Background: a robot's cast aluminium base has a service opening in its underside, through which a motor is changed. This part closes it.

Requirements, measured from the opening's centre:
- Opening 288 x 220 mm, corners R40.
- Round it lies a recess of 318 x 250 mm, corners R55, 8 mm deep from the base's foot. Nothing may stand below the foot.
- The part presses on a rubber gasket on the recess floor, 0.8 mm thick when squeezed.
- Eight blind M5 threads in the recess floor take its screws. With x lengthwise toward the robot's front, they lie at x = ±151, y = ±50 and at x = -58 and 72, y = ±117.
- It leaves downward through an opening of 318 x 250 mm, R55, in the plate that the base stands on.
- Must stay tight under 1 m of water; otherwise unloaded.
- Removed from below with hand tools, by feel.
- 200 a year.

Depth decides most of this part. The squeezed gasket takes 0.8 mm, a 3.04 mm sheet and the 2.75 mm head of an M5 button screw follow, and 1.4 mm of the recess stays free. Countersinks aren't needed.

The outline is 316 x 248 mm with R54 corners, 1 mm clear all round, so the plate drops out through the lower opening. Eight 5.5 mm holes lie 7 mm outside the opening's edge, near the middle of the 15 mm ledge. No two neighbours are more than 130 mm apart, which keeps the gasket pressed between them. One metre of water pushes with 0.01 MPa × 288 × 220 = 630 N, which presses the plate onto its seat and adds no load to the screws.

Mild steel sheet is stiff for its thickness and cheap. A laser cuts outline and holes in one go, and paint keeps rust off.

The part in build123d (millimetres):

```python
"""Bottom plate, as fitted: z points up from the base's foot, and the opening's centre lies at x = -22, y = 0."""

import math
from dataclasses import dataclass, replace
from build123d import *

WAYS = {"X": Vector(1, 0, 0), "Y": Vector(0, 1, 0), "Z": Vector(0, 0, 1)}
PITCH = {3: 0.5, 4: 0.7, 5: 0.8, 6: 1, 8: 1.25, 10: 1.5, 12: 1.75, 16: 2}
FINE_PITCH = {8: 1, 12: 1.5, 16: 1.5, 24: 1.5}  # plugs, fittings and optics
CLEARANCE = {3: 3.4, 4: 4.5, 5: 5.5, 6: 6.6, 8: 9, 10: 11, 12: 13.5, 16: 17.5}
COUNTERBORE = {3: 6.5, 4: 8, 5: 10, 6: 11, 8: 15, 10: 18}
DRILL_POINT, JIG_POINT = 140, 118  # carbide drills, and those of the drill press


def level(axis, at):
    """The sketch plane across an axis: (y, z) across X, (x, z) across Y, (x, y) across Z."""
    return {"X": Plane.YZ.offset(at), "Y": Plane.XZ.offset(-at), "Z": Plane.XY.offset(at)}[axis]


def outline(points):
    """A closed sketch through corners (u, v), or (u, v, radius) where they are rounded."""
    ends = []
    for before, corner, after in zip([points[-1], *points], points, [*points[1:], points[0]]):
        here = Vector(*corner[:2])
        back, on = (Vector(*before[:2]) - here).normalized(), (Vector(*after[:2]) - here).normalized()
        radius, half = corner[2] if len(corner) > 2 else 0, math.radians(back.get_angle(on)) / 2
        run = radius / math.tan(half)
        ends.append((here + back * run, here + (back + on).normalized() * radius * (1 / math.sin(half) - 1), here + on * run) if radius else (here,))
    edges = []
    for corner, after in zip(ends, [*ends[1:], ends[0]]):
        if len(corner) == 3:
            edges.append(Edge.make_three_point_arc(*corner))
        if (after[0] - corner[-1]).length > 1e-6:
            edges.append(Edge.make_line(corner[-1], after[0]))
    return Face(Wire(edges))


def oblong(u0, u1, v0, v1, radius=0):
    return outline([(u0, v0, radius), (u1, v0, radius), (u1, v1, radius), (u0, v1, radius)])


def pad(axis, start, end, *sketches, mode=Mode.ADD):
    extrude([level(axis, start) * s for s in sketches], amount=abs(end - start), dir=WAYS[axis] * math.copysign(1, end - start), mode=mode)


def chamfered(profile):
    """A turned profile of corners (diameter, z), or (diameter, z, chamfer), as plain corners."""
    out = []
    for before, corner, after in zip([profile[-1], *profile], profile, [*profile[1:], profile[0]]):
        for other in (before, after) if len(corner) > 2 else (None,):
            share = corner[2] / math.hypot((other[0] - corner[0]) / 2, other[1] - corner[1]) if other else 0
            out.append(tuple(round(corner[k] + ((other or corner)[k] - corner[k]) * share, 4) for k in (0, 1)))
    return out


def half_section(profile):
    return Plane.XZ * outline([(d / 2, z) for d, z in chamfered(profile)])


def spots(side, at, places):
    """The way out of a face ("+Z", "-Y") and points on it."""
    return WAYS[side[1]] * int(side[0] + "1"), tuple(level(side[1], at).from_local_coords(tuple(p[:2])) for p in places)


@dataclass(frozen=True)
class Pattern:
    way: Vector
    points: tuple

    def moved(self, place):
        turn = Location((0, 0, 0), place.orientation)
        return replace(self, way=(turn * Pos(self.way)).position, points=tuple((place * Pos(p)).position for p in self.points))

    def lowered(self, by):
        return tuple(p - self.way * by for p in self.points)

    def places(self):
        return [Plane(p, z_dir=self.way).location for p in self.points]


@dataclass(frozen=True)
class Holes(Pattern):
    """Like holes under their points: "drilled", "reamed" or "tapped". `sink` is the depth of a counterbore above them, and `passage`
    the depth to which the tap drill runs on."""
    d: float
    depth: float
    kind: str = "drilled"
    through: bool = False
    sink: float = 0
    sink_d: float = 0
    fine: bool = False
    passage: float = 0
    point: float = DRILL_POINT

    def jigged(self):
        """As the drill press leaves them: its reamer runs down to the drill's point."""
        return replace(self, passage=self.depth, point=JIG_POINT)

    @property
    def pitch(self):
        return FINE_PITCH[self.d] if self.fine else PITCH.get(self.d, 0)

    @property
    def drill_d(self):
        return {"drilled": self.d, "reamed": round(self.d) - (0.2 if self.d < 13 else 0.5), "tapped": round(self.d - self.pitch + 0.01, 1)}[self.kind]

    @property
    def drill_depth(self):
        return self.passage or self.depth + {"drilled": 0, "reamed": 1, "tapped": math.ceil(1.6 * self.pitch)}[self.kind]

    def profile(self):
        top = [(0, self.sink + 0.5), (self.sink_d, self.sink + 0.5), (self.sink_d, 0), (self.d, 0)] if self.sink else [(0, 0.01), (self.d, 0.01)]
        if self.through:
            return [*top, (self.d, -self.depth - 0.01), (0, -self.depth - 0.01)]
        point = self.drill_depth + self.drill_d / 2 / math.tan(math.radians(self.point / 2))
        core = [(self.drill_d, -z) for z in sorted({self.depth, self.drill_depth})] if self.kind != "drilled" else []
        return [*top, (self.d, -self.depth), *core, (0, -point)]

    def threads(self):
        return [{"male": False, "d": self.d, "pitch": self.pitch, "from": tuple(a), "to": tuple(b)}
                for a, b in zip(self.points, self.lowered(self.depth))]


@dataclass(frozen=True)
class Screws(Pattern):
    """Like screws with their heads seated at the points; `grip` is what they clamp."""
    size: int
    length: float
    grip: float
    standard: str = "ISO4762"

    def clear(self, sink=0, depth=None):
        return Holes(self.way, self.points, CLEARANCE[self.size], depth or self.grip, through=True, sink=sink, sink_d=COUNTERBORE.get(self.size, 0))

    def tapped(self, through=0):
        depth = through or math.ceil(self.length - self.grip + 1.6 * PITCH[self.size])
        return Holes(self.way, self.lowered(self.grip), self.size, depth, "tapped", bool(through))

    def shallow(self, point=DRILL_POINT):
        """Their holes in a thin wall that has to stay shut: tapped and drilled no deeper than they need."""
        run_out = round(1.6 * PITCH[self.size], 1)
        depth = round(self.length - self.grip + run_out, 1)
        return replace(self.tapped(), depth=depth, passage=depth + run_out, point=point)


def holes(*patterns):
    """Cuts patterns of holes or bores."""
    drills = [Solid.revolve(half_section(pattern.profile()), 360, Axis.Z) for pattern in patterns]
    add([place * drill for drill, pattern in zip(drills, patterns) for place in pattern.places()], mode=Mode.SUBTRACT)


GASKET_GAP = 0.8
BOTTOM_OPENING = (-166, 122, -110, 110, 40)  # x from, to, y from, to, corner
BOTTOM_LAP = 14
BOTTOM_RECESS = 8
PLATE_THICK = 3.04
BOTTOM_SCREWS = Screws(*spots("-Z", BOTTOM_RECESS - GASKET_GAP - PLATE_THICK,
                              [(x, s * y) for x, y in ((-173, 50), (-80, 117), (50, 117), (129, 50)) for s in (1, -1)]),
                       5, 10, PLATE_THICK + GASKET_GAP, "ISO7380")


def bottom_outline(lap):
    x0, x1, y0, y1, radius = BOTTOM_OPENING
    return oblong(x0 - lap, x1 + lap, y0 - lap, y1 + lap, radius + lap)


def point(frame, *at):
    return [round(v, 4) for v in (frame * Pos(*at)).position]


with BuildPart() as plate:
    pad("Z", BOTTOM_RECESS - GASKET_GAP - PLATE_THICK, BOTTOM_RECESS - GASKET_GAP, bottom_outline(BOTTOM_LAP))
    holes(BOTTOM_SCREWS.clear())

result = plate.part
```
